- Job: joins the rear wall of a high vacuum valve body to the customer's pipe flange.
- Datum: the wall's inner face, on the port axis.
- Wall: 8 mm stainless 304L plate with a 432.4 mm hole. The flange is fixed into it for good and must be leak-tight.
- Inside the datum a moving carriage passes, so nothing may stand proud.
- Pipe side: sealing face 35 mm from the datum. ISO 1609 ISO-F 400: 510 mm outside, 20 mm thick, 400 mm bore for the centring ring, 16 M12 threads on a 480 mm circle, the first 11.25 degrees off the vertical.
- Load: atmosphere outside, and half the weight of a 173 kg valve.
- Environment: 1e-8 mbar, 150 °C bake.
- 60 a year.

The standard fixes the outer disc and the wall fixes the other end, so my work is the part between them. I use 304L, which welds to the wall without a change of metal, and turn it from a rolled ring to avoid boring away a full disc.

A spigot of 432 mm drops into the wall's hole with 0.4 mm of play and centres the ring for welding. It is 8 mm long and ends flush with the wall's inner face, so the carriage passes freely. A neck of 452 mm forms a shoulder 10 mm wide that rests on the wall and sets the depth.

The 20 mm flange ends 7 mm short of the wall. The M12 threads therefore go right through, and their inner edges clear the neck by 8 mm. The sealing face gets stock and is finished after welding, when the ring has stopped moving. The rims of flange and bore are broken by 0.5 mm.

The model, in CadQuery:

```python
"""Port flange. The wall's inner face lies on z = 0."""

import cadquery as cq

FLANGE_D, FLANGE_T, BORE = 510, 20, 400
PORT_CIRCLE, PORT_HOLES, PORT_THREAD = 480, 16, 12
FACE_TO_FACE = 180
NECK_D = 452
SPIGOT_D = 432
EDGE = 0.5
CAVITY = 110
WALL_T = 8
PORT_L = (FACE_TO_FACE - CAVITY) / 2


def rims(part, d):
    """The circular edges of one diameter."""
    return part.edges("%CIRCLE").filter(lambda e: abs(2 * e.radius() - d) < 0.001)


def ring(outer, inner, z, height):
    """A ring about the z axis, from z upward."""
    return (
        cq.Workplane("XY", origin=(0, 0, z))
        .circle(outer / 2)
        .circle(inner / 2)
        .extrude(height)
    )


rise = 0

flange = (
    ring(SPIGOT_D, BORE, -rise, WALL_T + rise)
    .union(ring(NECK_D, BORE, WALL_T, PORT_L - WALL_T))
    .union(ring(FLANGE_D, BORE, PORT_L - FLANGE_T, FLANGE_T))
)
flange = rims(flange, FLANGE_D).add(rims(flange, BORE)).chamfer(EDGE)

holes = (
    cq.Workplane("XY", origin=(0, 0, PORT_L))
    .polarArray(PORT_CIRCLE / 2, 180 / PORT_HOLES, 360, PORT_HOLES)
    .circle(PORT_THREAD / 2)
    .extrude(-PORT_L)
)

result = flange.cut(holes)
```
